When a tube bender's user has found the right depth, the next tube must be pressed to the same one. This part is set on the press screw, moves with it, and lands on the frame.

- It runs on a Tr22 x 5 screw and must lock at any height, by a common hand tool, without bruising the thread.
- It lands on a flat bridge, 75 x 80 mm, with a 27 mm hole round the screw.
- With the screw fully down, 27 mm of thread stands above the bridge.
- Eased, it must spin freely by hand.
- Load: the user's hand feels it land; it doesn't carry the bending force.
- Grease and grit are present.
- 300 are needed a year.

A round threaded collar does this job at any angle, so it needs no flats. It is turned from C45, 40 mm across and 15 mm high, which is three pitches and leaves 12 mm of the free thread unused.

Round the 27 mm hole, the 40 mm diameter leaves a landing ring about 6 mm wide.

Locking is by a radial M8 hole at mid-height, with 3.5 mm of steel above and below it. The wall outside the screw is 9 mm. That takes a 3 mm brass plug against the thread and leaves about 6 mm for a socket screw behind it. The soft plug presses on the thread in place of the screw's hard end.

Both faces are countersunk to 23 mm so that the thread starts cleanly, and the outer edges are broken by 0.5 mm for the hand.

The model, in CadQuery:

```python
"""Stop nut."""

import math
import cadquery as cq

BREAK = 0.5  # chamfer on turned edges
LEAD = 5
NUT_BORE = 17
NUT_ROOT_D = 22.5
NUT_TIP = 1.7
FLANK = 15
NUT_MOUTH = 23
STOP_D = 40
STOP_H = 15


def thread_groove(floor, mouth, tip, length):
    """The turns of a right-hand trapezoidal groove, from the radius of its floor to that of its mouth."""
    half = tip / 2 + abs(mouth - floor) * math.tan(math.radians(FLANK))
    turn = (
        cq.Workplane("XZ")
        .polyline([(floor, -tip / 2), (mouth, -half), (mouth, half), (floor, tip / 2)])
        .close()
        .sweep(cq.Wire.makeHelix(LEAD, LEAD, floor), isFrenet=True)
    )
    return [turn.translate((0, 0, k * LEAD)) for k in range(-1, math.ceil(length / LEAD) + 1)]


def threaded(blank, length):
    """The blank as a nut for the lead screw, countersunk on both faces."""
    nut = (
        blank
        .faces(">Z").workplane().cskHole(NUT_BORE, NUT_MOUTH, 120)
        .faces("<Z").workplane().cskHole(NUT_BORE, NUT_MOUTH, 120)
    )
    for turn in thread_groove(NUT_ROOT_D / 2, NUT_BORE / 2 - 0.5, NUT_TIP, length):
        nut = nut.cut(turn)
    return nut


side_hole = cq.Workplane("XZ", origin=(0, 0, STOP_H / 2)).circle(8 / 2).extrude(STOP_D)

nut = (
    cq.Workplane("XY")
    .circle(STOP_D / 2)
    .extrude(STOP_H)
    .edges("%CIRCLE")
    .chamfer(BREAK)
    .cut(side_hole)
)

result = threaded(nut, STOP_H)
```
